A compression spring on a toy car's cam shaft presses an overload clutch together. I need the piece that holds the spring's outer end on the shaft and keeps the spring centred.

Take the cam's mid plane as zero and measure along the shaft. The shaft is steel, 3.5 mm, knurled at this end. The spring is 9.5 mm outside and 7.3 mm inside, and must sit between the cam's back at 2 mm and your seat at 9.4 mm. It pushes with 37 N, and with 47 N whenever the clutch slips and the cam moves 1 mm toward you. A bearing boss of the case begins at 11.1 mm, and the shaft turns against it at 8.4 rpm. There is grease all round. We need 200,000 a year.

The piece must grip the shaft against 47 N and may rub on the case, so I make it of acetal, injection moulded, and press it on. The bore is 3.46 mm, 0.04 mm under the shaft, and the knurl bites into it.

A flange of 10.5 mm, 1.4 mm thick, carries the whole end coil. Its back is at 10.8 mm, 0.3 mm short of the boss. A 7 mm tube reaches 3.9 mm into the spring, with 0.15 mm of clearance all round, and keeps it off the shaft. The tube also lengthens the grip to 5.3 mm, which the flange alone could not give. It ends at 5.5 mm, so the cam still has 2.5 mm of room when it has backed off by its full 1 mm. A degree of draft on tube and flange lets them leave the mould.

The model, in CadQuery:

```python
"""Collar. The cam's mid plane is z = 0, and the brief's distances run toward -z: its 9.4 mm is z = -9.4."""

import math

import cadquery as cq

CAM_SHAFT_D = 3.5
TIGHT = 0.04
GEAR_END = 10.8
CAM_W = 4
COLLAR_SEAT = -5.5
CLUTCH_D = 9.5
CLUTCH_L = 7.4

seat = -CAM_W / 2 - CLUTCH_L
bore_r = (CAM_SHAFT_D - TIGHT) / 2
flange_r = (CLUTCH_D + 1) / 2
hub_r = 7 / 2
slope = math.tan(math.radians(1))

# Half section, with flange and hub both narrowing away from the seat
collar = (
    cq.Workplane("XZ")
    .polyline(
        [
            (bore_r, -GEAR_END),
            (flange_r - (seat + GEAR_END) * slope, -GEAR_END),
            (flange_r, seat),
            (hub_r, seat),
            (hub_r - (COLLAR_SEAT - seat) * slope, COLLAR_SEAT),
            (bore_r, COLLAR_SEAT),
        ]
    )
    .close()
    .revolve(360, (0, 0, 0), (0, 1, 0))
)

result = collar
```
